- Top panel of a drone's cargo box. The box hangs by it, and the battery tray stands on it.
- Datum: panel centre, x across, y along.
- The side panels meet it at x = ±160, the end panels at y = ±277.
- Edge angles beneath have 3.3 mm rivet holes at x = ±150, y = ±85 and ±245; end angles at x = ±70, y = ±268.
- Two cross bearers lie beneath, along y = ±35.
- Hangers on top: M5 at x = ±128 and ±147, y = ±35. The outer ones also pass through the edge angles.
- Battery tray: M5 at x = ±55, y = ±35.
- In a full climb about 500 N hangs from the hangers, 200 N of it from the battery.
- Outdoors, 300 a year.

All twelve M5 bolts pass through a bearer or an edge angle as well as this panel. The 500 N therefore runs from hanger to framing, about 60 N at each of the eight hanger bolts, and the sheet has to carry little of it in bending. It closes the box and keeps the frame square, for which 1 mm is enough.

I use 5052-H32, which stands up well to weather and is cheap as thin sheet. The panel is a flat 320 x 554 mm rectangle with no folds, because the separate angles make the corners. Laser cutting gives the outline and all the holes in one set-up, with no tooling.

There are twelve 3.3 mm rivet holes and twelve 5.5 mm bolt holes. The bolt holes leave 0.5 mm for the tolerances of the riveted parts below.

The model, in build123d:

```python
"""Box roof."""

import math
from build123d import *

CLEAR = {3: 3.4, 4: 4.5, 5: 5.5}  # clearance holes
HANGER_BOLT = (128, 35)
EAVE_BOLT_X = 147
SHEET_T = 1
BOX_TOP, BOX_BOTTOM, BOX_TOP_W, BOX_L, BOX_LEAN = 357, 102, 320, 554, 18
RIVET_ROW = 9
RIVET_HOLE = 3.3
CORNER_L = 208
CORNER_MID = 129
HEAD_L = 266
SILL_L = 416
RIB_L = 440
RIB_Y = 92
HINGE_HOLE = (8.8, 17)
HINGE_AT = 70
DOOR_RIB_L, DOOR_RIB_Z = 350, 162
TRAY_BOLT_X = 55
MIN = (Align.CENTER, Align.CENTER, Align.MIN)
SIDES = (1, -1)


def sin(degrees):
    return math.sin(math.radians(degrees))


def cos(degrees):
    return math.cos(math.radians(degrees))


def tan(degrees):
    return math.tan(math.radians(degrees))


def four(x, y):
    return [(i * x, j * y) for i in SIDES for j in SIDES]


def point(place, x=0, y=0, z=0):
    return (place * Pos(x, y, z)).position


def way(place, x, y, z):
    return point(place, x, y, z) - point(place)


FLIP = Rot(180, 0, 0)
BOTH = (Rot(0, 0, 0), Rot(0, 0, 180))


def half_width(z, inset=0.0):
    """The box's half width at that height, so far inside its skin."""
    return BOX_TOP_W / 2 + (BOX_TOP - SHEET_T - z) * tan(BOX_LEAN) - inset / cos(BOX_LEAN)


def frame(origin, x_dir, z_dir):
    return Location(Plane(origin, x_dir=x_dir, z_dir=z_dir))


CEILING_Z, DECK_Z = BOX_TOP - SHEET_T, BOX_BOTTOM + SHEET_T
OUTWARD, DOWN_SLOPE = Vector(cos(BOX_LEAN), 0, sin(BOX_LEAN)), Vector(sin(BOX_LEAN), 0, -cos(BOX_LEAN))
EAVE = Vector(half_width(CEILING_Z, SHEET_T), 0, CEILING_Z)
ROOF = Pos(0, 0, CEILING_Z)
ROOF_ANGLES = [half * frame(EAVE, (-1, 0, 0), (0, 0, -1)) for half in BOTH]
FLOOR_ANGLES = [half * frame((half_width(DECK_Z, SHEET_T), 0, DECK_Z), (-1, 0, 0), (0, 0, 1)) for half in BOTH]
CORNER_ANGLES = [half * frame(EAVE + DOWN_SLOPE * CORNER_MID + (0, end * BOX_L / 2, 0), (0, -end, 0), -OUTWARD) for half in BOTH for end in SIDES]
HEAD_ANGLES = [half * frame((0, BOX_L / 2, CEILING_Z), (0, -1, 0), (0, 0, -1)) for half in BOTH]
SILL_ANGLES = [half * frame((0, BOX_L / 2, DECK_Z), (0, -1, 0), (0, 0, 1)) for half in BOTH]
FLOOR_RIBS = [half * frame((0, RIB_Y + RIVET_ROW, BOX_BOTTOM), (0, -1, 0), (0, 0, -1)) for half in BOTH]
DOOR_RIB = frame((0, BOX_L / 2, DOOR_RIB_Z), (0, 0, 1), (0, -1, 0))
ROOF_BOLTS = four(*HANGER_BOLT) + four(EAVE_BOLT_X, HANGER_BOLT[1]), four(TRAY_BOLT_X, HANGER_BOLT[1])
ANGLES = {  # places, length, angle between the legs, rivets along the first leg and along the second
    "roof": (ROOF_ANGLES, BOX_L - 2, 90 + BOX_LEAN, (-245, -85, 85, 245), (-232, -100, 100, 232)),
    "floor": (FLOOR_ANGLES, BOX_L - 2, 90 - BOX_LEAN, (-250, -125, 0, 125, 250), (-235, -160, -85, 85, 160, 235)),
    "corner": (CORNER_ANGLES, CORNER_L, 90, (-85, 85), [i * HINGE_AT + j * HINGE_HOLE[1] for i in SIDES for j in SIDES]),
    "head": (HEAD_ANGLES, HEAD_L, 90, (-70, 70), (-110, 0, 110)),
    "sill": (SILL_ANGLES, SILL_L, 90, (-185, -62, 62, 185), (-185, -62, 62, 185)),
    "rib": (FLOOR_RIBS, RIB_L, 90, (-205, -70, 70, 205), ()),
    "door": ([DOOR_RIB], DOOR_RIB_L, 90, (-165, -55, 55, 165), ()),
}


def rivet_holes(kind):
    """Each rivet hole of an angle, on its outer faces, with Z pointing out."""
    _, _, opening, first, second = ANGLES[kind]
    return [Pos(RIVET_ROW, y, 0) * FLIP for y in first] + [Rot(0, -opening, 0) * Pos(RIVET_ROW, y, 0) for y in second]


SEAM_HOLES = [place * hole * Pos(0, 0, SHEET_T) for kind in ANGLES for place in ANGLES[kind][0] for hole in rivet_holes(kind)]


def holes_in(panel, places):
    """Where those of the places that stand square on a panel lie in it."""
    local = [panel.inverse() * place for place in places]
    return [(point(p).X, point(p).Y) for p in local if abs(way(p, 0, 0, 1).Z) > 0.999 and abs(point(p).Z) < 3 * SHEET_T]


with BuildPart() as roof:
    Box(BOX_TOP_W, BOX_L, SHEET_T, align=MIN)
    with Locations(*holes_in(ROOF, SEAM_HOLES)):
        Hole(RIVET_HOLE / 2, SHEET_T)
    with Locations(*ROOF_BOLTS[0], *ROOF_BOLTS[1]):
        Hole(CLEAR[5] / 2, SHEET_T)

result = roof.part
```
